This panel carries two thumb buttons at the front root of a rescue buoy's port handle. It closes the hull there against sea water. Sun, salt and a press of about 4 N on each button are its daily life.

Sizes in mm, X outward from the centre line, Y forward from the tail:
- The recess in the handle is 1 deep. Its wall lies 0.4 outside this outline: an arc through (193, 786), (233, 767), (266, 743), then corners at (248, 727) and (222, 727), all rounded by 2.
- Three M3 nuts at (205, 774), (226, 733), (257, 743) have heads 6.5 across that stand 1.5 above the recess floor, with a soft gasket round them.
- The buttons sit at (220, 759) and (242, 743). Each has an M12 × 0.75 body with 9 of thread, a 17 bezel above and a 2 thick nut below. Under each, the hull has a 17 hole that takes body and nut.
- A flat label is stuck over the top, so nothing but the bezels may stand up.

We build 1,000 a year.

The label on top decides how this panel is held: every screw head must lie flush. An M3 countersunk head fits into a 3 mm plate and still leaves 1.3 mm of straight hole beneath the cone. The same 3 mm leaves 6 mm of the button's thread for its 2 mm nut.

I mould it in ASA, which stands sun and salt without paint. On its 1.5 mm stops the plate lies just above the 1 mm recess, and its outline stays 0.4 mm inside the recess's.

The plate rests on the three nut heads, so they set the gasket's squeeze and each screw comes up against a solid stop. Tighten the screws by only 0.3 N m more than their locking patches take to turn: that pulls about 500 N, or 21 MPa on the 24 mm² of plastic over each nut head. An M3's usual 1 N m would make it 70 MPa, and ASA yields at about 45. The underside stays flat for the gasket. Button holes are 12.2 mm, close enough to centre the bodies. The top edge is rounded by 0.8 mm, because the panel stands proud of the handle where a hand slides past.

CAD program (FreeCAD, mm):

```python
"""Port pod. It is drawn for starboard and mirrored, so outward is -X here; its underside lies on z = 0."""

import FreeCAD as App
import Part
from FreeCAD import Vector

POD_OUTLINE = [(193, 786), (233, 767), (266, 743), (248, 727), (222, 727)]
POD_THICK = 3
POD_BUTTONS = [(220, 759), (242, 743)]
BUTTON_D = 12
POD_SCREWS = [(205, 774), (226, 733), (257, 743)]  # under the overlay
SCREW_HEADS = {"ISO4762": {3: (5.5, 3, 2.5)}, "ISO7380": {3: (5.7, 1.65, 2), 4: (7.6, 2.2, 2.5), 5: (9.5, 2.75, 3)},
               "ISO10642": {3: (6.72, 1.86, 2), 5: (11.2, 3.1, 3)}, "TAPPING": {2.2: (4.2, 1.8, 2), 2.9: (5.5, 2.4, 2.6)}}


def pod_outline():
    """The closed outline: an arc through the first three points, then straight lines."""
    points = [Vector(x, y, 0) for x, y in POD_OUTLINE]
    arc = Part.Arc(*points[:3]).toShape()
    lines = Part.makePolygon(points[2:] + points[:1])
    return Part.Face(Part.Wire([arc] + lines.Edges))


def pins(d, places, z0, z1):
    return [Part.makeCylinder(d / 2, z1 - z0, Vector(x, y, z0)) for x, y in places]


def countersunk(places, top):
    """Through holes for countersunk M3 screws in a panel that stands on z = 0."""
    head = SCREW_HEADS["ISO10642"][3][0] / 2
    neck = top + 1.7 - head
    return [Part.makeCylinder(1.7, neck, Vector(x, y, 0)).fuse(Part.makeCone(1.7, head, top - neck, Vector(x, y, neck)))
            for x, y in places]


def make_starboard_pod():
    pod = pod_outline().extrude(Vector(0, 0, POD_THICK))
    corners = [e for e in pod.Edges if abs(e.CenterOfMass.z - POD_THICK / 2) < 0.01]
    pod = pod.makeFillet(2, corners)
    rim = [e for e in pod.Edges if e.CenterOfMass.z > POD_THICK - 0.01]
    pod = pod.makeFillet(0.8, rim)
    for hole in pins(BUTTON_D + 0.2, POD_BUTTONS, 0, POD_THICK) + countersunk(POD_SCREWS, POD_THICK):
        pod = pod.cut(hole)
    return pod


piece = make_starboard_pod()

result = piece.mirror(Vector(0, 0, 0), Vector(1, 0, 0))
Part.show(result)
```
